A 50 W motor drives the wrist of a small robot through a belt, and this part carries it on the forearm's side. From the motor's axis: the frame is 40 mm square, the pilot Ø30 and 1.3 mm high, the flange 5 mm thick. Four M3 screws on a 46 mm circle, at 45° to the belt, enter from the motor's side. The forearm's opening measures 44 mm along the belt and 42 mm across it. Its four M3 threads lie 25 mm to either side and 10 mm either way along the belt.

The pulley is 25 mm over its flanges and starts 3 mm above the motor's face; the belt passes 4.5 mm above that face. Tensioning takes 1.5 mm of movement each way. Expect 30 N of belt pull at peak torque and 0.46 kg of motor. We build 400 a year.

The belt passes only 4.5 mm above the motor's face, which caps the thickness. I choose 3 mm S235 sheet: it clears the belt by 1.5 mm and still gives an M3 thread six turns. The motor's screws need those threads, since they come from behind.

A plain rectangle, 60 mm across the belt and 40 mm along it, laps the forearm by 9 mm on each side of the opening. With 30 N of pull it needs no more shape than that.

Four slots, 3.4 mm wide and with 3 mm between end centres, point along the belt for tensioning. The Ø30.4 hole clears the motor's pilot. Laser cutting makes the whole outline, a jig guides the tapping, and zinc plating finishes it.

The part in build123d (millimetres):

```python
"""J5 motor plate."""

import math
from typing import NamedTuple
from build123d import *

X, Y, Z = Vector(1, 0, 0), Vector(0, 1, 0), Vector(0, 0, 1)
LEAD_IN = 0.5
PITCH = {2: 0.4, 2.5: 0.45, 3: 0.5, 4: 0.7, 5: 0.8, 6: 1, 8: 1.25, 10: 1.5, 12: 1}
CLEAR = {2: 2.4, 2.5: 2.9, 3: 3.4, 4: 4.5, 5: 5.5, 6: 6.6, 10: 11}


class Motor(NamedTuple):
    name: str
    frame: float
    stator: float
    brake: float
    encoder: float
    pilot: float
    pcd: float
    m: float
    shaft: float
    reach: float
    torque: tuple  # rated and peak, N m
    grams: tuple


MOTORS = {
    "400 W": Motor("AC servo motor 200 V 400 W 2.4 A, 24 V brake, absolute encoder, short keyed shaft 14 x 20", 60, 66, 28, 20, 50, 70, 4, 14, 20, (1.27, 3.8), (850, 260, 340, 70)),
    "200 W": Motor("AC servo motor 200 V 200 W 1.5 A, 24 V brake, absolute encoder, short keyed shaft 14 x 20", 60, 48, 28, 20, 50, 70, 4, 14, 20, (0.64, 1.9), (560, 180, 340, 70)),
    "100 W": Motor("AC servo motor 200 V 100 W 1.1 A, 24 V brake, absolute encoder, angled plugs, short keyed shaft 8 x 17", 40, 48, 24, 18, 30, 46, 3, 8, 17, (0.32, 0.95), (300, 80, 170, 40)),
    "50 W": Motor("AC servo motor 200 V 50 W 0.8 A, 24 V brake, absolute encoder, short keyed shaft 8 x 12", 40, 34, 24, 18, 30, 46, 3, 8, 12, (0.16, 0.48), (190, 55, 170, 40)),
    "Wrist": Motor("short round AC servo motor 200 V 50 W 0.8 A, 24 V brake, absolute encoder, axial flying leads of loose ETFE cores in braided sleeves, with plugs", 34, 33, 17, 14, 16, 26, 2, 6, 13.5, (0.16, 0.48), (150, 45, 90, 25))}
SMALL_PLATE = (30, 20, 3, 25, 10)
SLOT_TRAVEL = 3
TRUNNION_ANGLES = (45, 135, 225, 315)


def figure(corners, plane=Plane.XY):
    """A face through corners (u, v) or (u, v, radius)."""
    points, runs = [Vector(*c[:2]) for c in corners], []
    for k, (c, p) in enumerate(zip(corners, points)):
        back, on = (points[k - 1] - p).normalized(), (points[(k + 1) % len(points)] - p).normalized()
        r, half = c[2] if len(c) > 2 else 0, math.radians(back.get_angle(on)) / 2
        runs.append((p + back * (r / math.tan(half)), p + (back + on).normalized() * (r / math.sin(half) - r), p + on * (r / math.tan(half))) if r else (p,))
    edges = []
    for run, following in zip(runs, runs[1:] + runs[:1]):
        edges += [Edge.make_three_point_arc(*run)] if len(run) == 3 else []
        edges += [Edge.make_line(run[-1], following[0])] if (run[-1] - following[0]).length > 1e-6 else []
    return plane * Face(Wire(edges))


def oblong(u0, u1, v0, v1, r=0):
    (u0, u1), (v0, v1) = sorted((u0, u1)), sorted((v0, v1))
    return [(u0, v0, r), (u1, v0, r), (u1, v1, r), (u0, v1, r)]


def centred(size, r=0, at=(0, 0)):
    return oblong(at[0] - size[0] / 2, at[0] + size[0] / 2, at[1] - size[1] / 2, at[1] + size[1] / 2, r)


def grid(size, at=(0, 0)):
    return [c[:2] for c in centred(size, 0, at)]


def circle(pcd, angles):
    return [(pcd / 2 * math.cos(math.radians(a)), pcd / 2 * math.sin(math.radians(a))) for a in angles]


def turn(u, v, angle):
    c, s = math.cos(math.radians(angle)), math.sin(math.radians(angle))
    return u * c - v * s, u * s + v * c


def bowed(r0, r1, a0, a1, round_ends=False):
    """A face between two radii and two angles; with round ends, a curved slot."""
    on = lambda r, a, ahead=0: Vector(*turn(r, ahead, a))
    sides = [Edge.make_three_point_arc(on(r, a0), on(r, (a0 + a1) / 2), on(r, a1)) for r in (r0, r1)]
    ends = [Edge.make_three_point_arc(on(r0, a), on((r0 + r1) / 2, a, ahead * (r1 - r0) / 2), on(r1, a)) if round_ends else Edge.make_line(on(r0, a), on(r1, a)) for a, ahead in ((a0, -1), (a1, 1))]
    return Face(Wire([ends[0], sides[1], ends[1], sides[0]]))


def spun(profile, at=(0, 0, 0), way=Z):
    """A solid of revolution: profile (radius, height), or with a corner radius."""
    return Plane(Vector(at), z_dir=way) * Solid.revolve(figure(profile, Plane.XZ), 360, Axis.Z)


class Cut(NamedTuple):
    kind: str
    name: str
    up: Vector  # toward the tool
    at: list
    d: float
    depth: float
    more: float = 0
    fit: bool = False
    jig: bool = False
    pilot: bool = False


def tapped(name, up, mouths, m, depth, through=False, jig=False):
    return Cut("tap", name, up, [Vector(p) for p in mouths], m, depth + 2.2 * PITCH[m] * through, jig=jig)


def tap_drill(cut):
    """Diameter and full depth of the hole under a thread."""
    return round((cut.d - PITCH[cut.d]) * 20) / 20, cut.depth + 2 * PITCH[cut.d]


def point_of(d):
    return d / 2 / math.tan(math.radians(70))


def chips(cut):
    """What a feature takes out."""
    r, h, up, first = cut.d / 2, cut.depth, cut.up, cut.at[0]
    if cut.kind == "face":
        plane = Plane(first, x_dir=Y if abs(up.X) > 0.5 else X, z_dir=up)
        far = plane.to_local_coords(cut.at[1])
        return [Solid.extrude(figure(oblong(0, far.X, 0, far.Y, r), plane), up * h)]
    if cut.kind == "flank":
        return [Solid.make_box((cut.at[1] - first).length, cut.d, h, Plane(first, x_dir=cut.at[1] - first, z_dir=up))]
    if cut.kind == "window":
        plane = Plane(first, x_dir=cut.at[2] - first, z_dir=up)
        corner = plane.to_local_coords(cut.at[1])
        return [Solid.extrude(figure(centred((2 * corner.X, 2 * corner.Y), r), plane), up * h)]
    if cut.kind in ("slot", "groove"):
        plane, run = Plane(first, x_dir=cut.at[1] - first, z_dir=up), (cut.at[1] - first).length
        return [Solid.extrude(plane * (bowed(run - r, run + r, 0, cut.more, True) if cut.more else figure(oblong(-r, run + r, -r, r, r))), up * h)]
    if cut.kind == "bore":
        mouth = [(r, -LEAD_IN), (r + LEAD_IN, 0), (r + LEAD_IN, 0.01)] if cut.fit else [(r, 0.01)]
        profile = [(cut.more / 2, -h), (r, -h), *mouth, (cut.more / 2, 0.01)]
    elif cut.kind == "back":
        profile = [(0, -h), (r, -h), (r, 0), (0, 0)]
    elif cut.kind == "spot":
        profile = [(0, 0), (r, 0), (r, h), (0, h)]
    elif cut.kind == "tap":
        core, deep = tap_drill(cut)
        profile = [(0, -deep - point_of(core)), (core / 2, -deep), (core / 2, -h), (r, -h), (r, 1), (0, 1)]
    elif cut.kind == "ream":
        profile = [(0, -h - 1 - point_of(cut.d - 0.2)), (r - 0.1, -h - 1), (r - 0.1, -h), (r, -h), (r, 1), (0, 1)]
    else:
        mouth = [(r, r - cut.more / 2), (cut.more / 2 + 1, 1)] if cut.more else [(r, 1)]
        profile = [(0, -h - point_of(cut.d)), (r, -h), *mouth, (0, 1)]
    return [spun(profile, p, up) for p in cut.at]


def machine(cuts):
    """Takes the features out of the part that is being built: planes, bores and slots one by one, then the holes."""
    for cut in cuts:
        if cut.kind not in ("drill", "ream", "tap"):
            add(chips(cut), mode=Mode.SUBTRACT, clean=False)
    add([chip for cut in cuts if cut.kind in ("drill", "ream", "tap") for chip in chips(cut)], mode=Mode.SUBTRACT, clean=False)


def on_z(points, z, at=(0, 0)):
    return [(at[0] + p[0], at[1] + p[1], z) for p in points]


def slots_of(plate):
    """A motor plate's screws: across the belt, and along it."""
    return grid((2 * plate[3], 2 * plate[4]))


def sheet(outline, thickness, holes=(), windows=(), slots=(), cuts=()):
    """A flat piece: outline and windows are corners or faces, holes (diameter, places), slots (width, travel along Y, places)."""
    face = lambda shape: shape if isinstance(shape, Face) else figure(shape)
    with BuildPart() as part:
        with BuildSketch():
            add(face(outline))
            for d, places in holes:
                with Locations(*places):
                    Circle(d / 2, mode=Mode.SUBTRACT)
            for window in windows:
                add(face(window), mode=Mode.SUBTRACT)
            for width, travel, places in slots:
                with Locations(*places):
                    SlotCenterToCenter(travel, width, rotation=90, mode=Mode.SUBTRACT)
        extrude(amount=thickness)
        if cuts:
            machine(cuts)
    return part.part


def motor_holes(motor, thickness, aside=0):
    return [tapped("motor's screws", Z, on_z(circle(motor.pcd, TRUNNION_ANGLES), thickness, (aside, 0)), motor.m, thickness, through=True)]


SMALL_PLATE_CUTS = motor_holes(MOTORS["50 W"], SMALL_PLATE[2])

half, length, thickness = SMALL_PLATE[:3]

result = sheet(centred((2 * half, 2 * length), 5), thickness, [(MOTORS["50 W"].pilot + 0.4, [(0, 0)])], slots=[(CLEAR[3], SLOT_TRAVEL, slots_of(SMALL_PLATE))], cuts=SMALL_PLATE_CUTS)
```
